- What it does: fills the upper part of a massage chair's left side panel, in a contrasting colour, between armrest and main shell.
- Datum: the first of four screw points on the outer face of a 4 mm steel frame. The others lie at (220, -45), (200, 70) and (420, 35) mm, rearward and up.
- Screws: 5 x 25 mm countersunk, driven from behind, flush with the frame's inner face.
- The main shell's edge passes below through about (-36, -41), (139, -95), (350, -62) and (512, 49).
- The armrest borders it above through (-19, 47), (122, 93) and (222, 125).
- From about (241, 145) rearward the upper edge is free. It carries on the main shell's rolled edge through about (275, 120), (360, 96), (450, 99) and (542, 103), and turns in to 0.6 mm short of the frame's inner face.
- The outer face must continue the shell's dome of 7,000 mm radius, which peaks 49 mm outside the frame at (-40, -245).
- Leaning and knocks; 1,500 a year.

Two colours on one shell would mean masking a long curved line, so this area becomes its own ABS moulding, painted grey.

The neighbours give the outline and the dome. The part keeps a gap of 0.6 mm to the armrest and of 0.6 mm or a little less to the shell, which hides small errors in fit. Its wall is 3.5 mm and follows the dome inside and out, so the panel cools evenly between its bosses and stays stiff over its length of more than 600 mm.

Four bosses reach from the wall down to the frame. They set the height of the face, so no shims are needed. Because the dome falls away toward the rear, they differ in height, from about 41 mm at the first to 25 mm at the last. The screws pass 4 mm of steel and engage 21 mm, so even the shortest boss takes them without marking the face. Each boss has 3 mm of plastic around a 4 mm pilot hole. Draft brings that to about 3.4 mm at the wall. On a plain wall the section there would grow from 3.5 to 4.3 mm and leave sink marks in the painted face. So each boss stands in a recess 1 mm deep, which leaves a groove about 3 mm wide round its root and takes the pilot hole 1 mm into the wall; the section there is about 3.7 mm, close to the wall's own. The recess's floor follows the dome, which drops 1.3 mm across the last one, so that 2.5 mm of wall is left all round.

The gate is at the lower edge, away from the middle of the visible face.

The part in CadQuery (millimetres):

```python
"""Lens left. The origin is the chair's: x runs to the rear, y up from the floor and z outward from the chair's middle plane. The brief's datum lies at (840, 575, 356)."""

import math
import cadquery as cq
from cadquery import Vector

WALL = 3  # the bosses run half of this into the panel's wall, which is SHELL_WALL thick


def inward(points, by):
    """A closed, anticlockwise outline moved inward."""
    out = []
    for a, b, c in zip(points[-1:] + points[:-1], points, points[1:] + points[:1]):
        way = ((b - a).normalized() * (c - b).Length + (c - b).normalized() * (b - a).Length).normalized()
        out.append(b + Vector(-way.y, way.x) * by)
    return out


def sculpt(outline, rings, inset=0.0, hollow=False):
    """A smooth body lofted along z through copies of a closed outline. rings: (inset, height) of each copy.
    inset: the same body that much smaller all round. hollow: the underside stays where it is."""
    points = [Vector(*p) for p in outline]
    if sum(a.cross(b).z for a, b in zip(points, points[1:] + points[:1])) < 0:
        points.reverse()
    knots = [0.0]
    for a, b in zip(points, points[1:] + points[:1]):
        knots.append(knots[-1] + (b - a).Length)
    path = [Vector(rings[0][0] + 1, rings[0][1]), *(Vector(*r) for r in rings), Vector(rings[-1][0] + 1, rings[-1][1])]
    normals = [Vector((b - a).y, (a - b).x).normalized() for a, b in zip(path, path[1:])]
    shifts = [(m + n) * (inset / (1 + m.dot(n))) for m, n in zip(normals, normals[1:])]
    if hollow:
        shifts[0] = Vector(inset / normals[1].x, 0)

    wires = []
    for (depth, height), more in zip(rings, shifts):
        ring = [p + Vector(0, 0, height + more.y) for p in inward(points, depth + more.x)]
        wires.append(cq.Wire.assembleEdges([cq.Edge.makeSpline(ring, periodic=True, parameters=knots)]))
    return cq.Workplane(obj=cq.Solid.makeLoft(wires))


def prism(curve, corners, low, high):
    """A prism from z = low to high, bounded by a spline and by lines through the corners back to its start."""
    return (
        cq.Workplane("XY", origin=(0, 0, low))
        .spline(curve)
        .polyline(corners, includeCurrent=True)
        .close()
        .extrude(high - low)
    )


def post(d, at, low, high, draft=0.6):
    """A drafted boss or bore, d across at z = low, that widens up to z = high."""
    height = abs(high - low)
    top = d / 2 + height * math.tan(math.radians(draft))
    return cq.Workplane(obj=cq.Solid.makeCone(d / 2, top, height, Vector(*at, low), Vector(0, 0, high - low)))


def screw_boss(pilot, low, at, high, wall=2.3):
    """A boss from its end at z = low up into a wall. high: z of the wall's inner face."""
    bore = cq.Workplane("XY", origin=(*at, low)).circle(pilot / 2).extrude(high - low + WALL)
    return post(pilot + 2 * wall, at, low, high + WALL / 2).cut(bore)


PLATE = 4
PANEL_Y = 352
SIDE_PEAK = 405
SIDE_CROWN_AT, SIDE_CROWN_RADIUS = (800, 330), 7000
SWEEP = [(270, -10), (312, 62), (356, 148), (404, 241), (459, 334), (517, 419), (583, 490), (659, 544), (728, 582), (821, 622), (962, 668), (1030, 688), (1062, 700), (1080, 718), (1092, 750)]  # joint between armrest and shell
SHELL_OUTLINE = [(260, 380), (480, 640), (800, 760), (1000, 765), (1056, 738), (1115, 695), (1200, 671), (1290, 674), (1345, 684), (1382, 678), (1412, 652), (1416, 618), (1378, 545), (1316, 450), (1245, 350),
                 (1180, 280), (1110, 218), (1040, 170), (930, 120), (790, 84), (610, 62), (455, 52), (330, 44), (240, 36), (200, 120)]
SHELL_RINGS = [(0, PANEL_Y), (3, 364), (9, 377), (18, 389), (30, 400), (43, 409)]
SHELL_WALL, SEAM_GAP = 3.5, 0.6
LENS_EDGE = [(690, 612), (740, 574), (804, 535), (897, 497), (979, 481), (1086, 482), (1190, 514), (1284, 570), (1352, 625), (1400, 682)]
LENS_SCREWS = [(840, 575), (1060, 530), (1040, 645), (1260, 610)]
ROOT_RECESS = (17, 1)  # across and deep; it leaves a groove about 3 wide round a boss


def side_crown(inset=0.0):
    """All that lies under the crowned outer face of a side panel."""
    radius, span = SIDE_CROWN_RADIUS - inset, 900
    centre = SIDE_PEAK - SIDE_CROWN_RADIUS
    half = math.asin(span / radius) / 2
    return (
        cq.Workplane("XZ")
        .moveTo(0, centre + radius)
        .threePointArc(
            (radius * math.sin(half), centre + radius * math.cos(half)),
            (span, centre + math.sqrt(radius**2 - span**2)),
        )
        .lineTo(span, 200)
        .lineTo(0, 200)
        .close()
        .revolve(360, (0, 0, 0), (0, 1, 0))
        .rotate((0, 0, 0), (0, 0, 1), 130)
        .translate((*SIDE_CROWN_AT, 0))
    )


def crown_height(at):
    return SIDE_PEAK - math.dist(at, SIDE_CROWN_AT) ** 2 / (2 * SIDE_CROWN_RADIUS)


def behind_sweep(by, low, high):
    """The shell's side of the joint with the armrest, grown forward by so much."""
    line = [Vector(*p) for p in SWEEP]
    moved = [b + Vector(-(c - a).y, (c - a).x).normalized() * by for a, b, c in zip(line[:1] + line, line, line[1:] + line[-1:])]
    return prism([(p.x, p.y) for p in moved], [(1500, 725), (1500, -10)], low, high)


def shell_form(inset=0.0):
    return sculpt(SHELL_OUTLINE, SHELL_RINGS, inset, hollow=True).intersect(side_crown(inset))


def lens_stock():
    """The lens with its inner face and edges, before its outer face is cut."""
    return (
        behind_sweep(-SEAM_GAP, PANEL_Y + SEAM_GAP, 450)
        .intersect(prism(LENS_EDGE, [(1500, 682), (1500, 800), (690, 800)], 300, 460))
        .cut(shell_form(SHELL_WALL))
    )


def root_recess(at):
    """Room in the wall's inner face for a boss's root, against sink marks. Its floor follows the dome, and the pilot hole ends on it."""
    across, deep = ROOT_RECESS
    inner = crown_height(at) - SHELL_WALL
    return post(across, at, inner + WALL, inner - WALL).intersect(side_crown(SHELL_WALL - deep))


def make_lens_left():
    lens = lens_stock().intersect(shell_form())
    for at in LENS_SCREWS:
        lens = lens.cut(root_recess(at))
    for at in LENS_SCREWS:
        lens = lens.union(screw_boss(4, PANEL_Y + PLATE, at, crown_height(at) - SHELL_WALL, 3))
    return lens


result = make_lens_left()
```
